Design one blade of a two-bladed folding propeller that turns anticlockwise seen from above. It swings on a bronze bush, 37 mm from the rotor's axis: 12 mm outside, 11.7 high, with a 20 x 3 mm collar at mid-height that can key it in place. The pair must lift 265 N at 3,900 rpm, about 133 N a blade, and hover efficiently at 108 N and 2,500 rpm. The pull on the pivot at top speed is an estimated 3.7 kN. The next rotor's axis is 1,050 mm away, so the tip must stay under 480 mm from the pivot. It works in pesticide mist and sunlight. We use 1,800 of this hand a year.

A twisted aerofoil in these numbers belongs in an injection mould, and the bush can be moulded in with it. PA6-GF30 gives the stiffness and strength at a low piece price.

The blade reaches 420 mm from its pivot, a 914 mm propeller. Pitch falls from about 22 degrees at 105 mm to 7 near the tip, because the air meets the tip faster. Thickness goes from 11 mm at the root to 1.8 at the tip, which keeps mass, and so pull, close to the pivot.

The eye is 32 mm across. It is solid at both sides of the bush and toward the rotor's axis, where the pull bears; toward the tip the flutes run into it, and the nearest ends about 1 mm from the bush's collar. Its two sides have about 210 mm², so 3.7 kN is about 18 MPa. The blade rises toward its tip, so that the pull offsets part of the bending from lift. Three narrow flutes under the thick shank keep it from sinking as it cools. They run along the pull, so they cut little of the section that carries it.

The model, in build123d:

```python
"""Blade CCW."""

import math
from build123d import *

ON_BASE = (Align.CENTER, Align.CENTER, Align.MIN)
SIDES = (1, -1)
ROOT_T = 11.7
ROOT_D = 32
BUSH_D = 12
BUSH_COLLAR = (20, 3)
BLADE_EDGE = 0.9
BLADE_SKIN, BLADE_FLUTE_W, BLADE_FLUTE_END, BLADE_FLUTES = 3.3, 2.6, 70, ((9, 8), (11, 1.3), (9.5, -5.3))  # where each flute under the shank begins
BLADE_ROWS = [  # from the pivot: x, y and z of the leading edge, y and z of the trailing edge, thickness; it cones upward, so that its pull offsets part of its lift's bending
    (8, 13.5, 0, -13.5, 0, 11), (22, 15, 1.5, -15, 0.5, 11), (45, 17, 6, -23, -3, 9), (75, 20, 11, -42, -14, 6.2),
    (105, 22, 12, -52, -18, 5), (150, 22, 12.5, -51, -11.5, 4.4), (220, 20, 13.5, -45, -1.5, 3.8), (300, 17, 16, -38, 7, 3.2),
    (370, 14, 18.5, -33, 12.5, 2.6), (402, 10, 19.5, -31, 14.5, 2.2), (420, -4, 18.5, -30, 15.5, 1.8)]


def tan(angle):
    return math.tan(math.radians(angle))


def facing(at, way):
    """A place whose z axis points along way."""
    return Plane(origin=at, z_dir=way).location


def lathe(profile, axis="Z"):
    """The solid of a closed (diameter, length) profile."""
    with BuildPart() as part:
        with BuildSketch(Plane.XZ):
            Polygon(*[(d / 2, s) if axis == "Z" else (s, d / 2) for d, s in profile], align=None)
        revolve(axis=Axis.Z if axis == "Z" else Axis.X)
    return part.part


def drafted_peg(at, way, d, length, draft=1, mode=Mode.ADD):
    """A round boss or core pin, d across at its root."""
    with Locations(facing(at, way)):
        Cone(d / 2, d / 2 - length * tan(draft), length, align=ON_BASE, mode=mode)


def blade_stations(hand):
    """The rows at even steps, each as x and the points (y, z, half thickness) of its camber line."""
    curves = [Edge.make_spline([(r[0], r[i], r[j]) for r in BLADE_ROWS], parameters=[float(r[0]) for r in BLADE_ROWS]) for i, j in ((1, 2), (3, 4), (5, 5))]
    first, last, stations = BLADE_ROWS[0][0], BLADE_ROWS[-1][0], []
    for k in range(27):
        x = first + (last - first) * k / 26
        lead, trail, thick = (Vector(c.geom_adaptor().Value(x)) for c in curves)
        arch = 0.04 * (lead.Y - trail.Y) * min(k / 4, 1)
        line = [(hand * (lead.Y + (trail.Y - lead.Y) * u), lead.Z + (trail.Z - lead.Z) * u + arch * 4 * u * (1 - u), BLADE_EDGE / 2 + (thick.Y - BLADE_EDGE) / 2 * full)
                for u, full in ((0, 0), (0.06, 0.5), (0.18, 0.88), (0.35, 1), (0.55, 0.87), (0.78, 0.5), (1, 0))]
        stations.append((x, line))
    return stations


def skin(x, line, side):
    return Edge.make_spline([(x, y, z + side * t) for y, z, t in line], parameters=[0, 0.1, 0.22, 0.38, 0.57, 0.79, 1])


BUSH_HALF = [(BUSH_COLLAR[0], BUSH_COLLAR[1] / 2), (BUSH_D, BUSH_COLLAR[1] / 2), (BUSH_D, ROOT_T / 2)]
BUSH_OUTSIDE = [(d, -z) for d, z in BUSH_HALF[::-1]] + BUSH_HALF
hand = 1

sections = []
for x, line in blade_stations(hand):
    top, under = skin(x, line, 1), skin(x, line, -1)
    sections.append(Wire([top, Edge.make_line(top @ 1, under @ 1), under, Edge.make_line(under @ 0, top @ 0)]))
aerofoil = Solid.make_loft(sections)
with BuildPart() as flutes:  # narrow, and along the pull: they keep the shank from sinking, and take a seventh of its section
    with BuildSketch(Plane.XY.offset(-16)):
        for x, y in BLADE_FLUTES:
            with Locations(((x + BLADE_FLUTE_END) / 2, hand * y)):
                SlotOverall(BLADE_FLUTE_END - x, BLADE_FLUTE_W)
    extrude(amount=26, taper=1)
    add(aerofoil.moved(Pos(0, 0, -BLADE_SKIN)), mode=Mode.INTERSECT)
with BuildPart() as part:  # the eye is solid beside its bush and toward the rotor's axis: it bears 3.7 kN of pull at top speed
    add(aerofoil)
    for s in SIDES:
        drafted_peg((0, 0, 0), (0, 0, s), ROOT_D, ROOT_T / 2)
    add(flutes.part, mode=Mode.SUBTRACT)
    add(lathe([(0, -ROOT_T / 2), *BUSH_OUTSIDE, (0, ROOT_T / 2)]), mode=Mode.SUBTRACT)

result = part.part
```
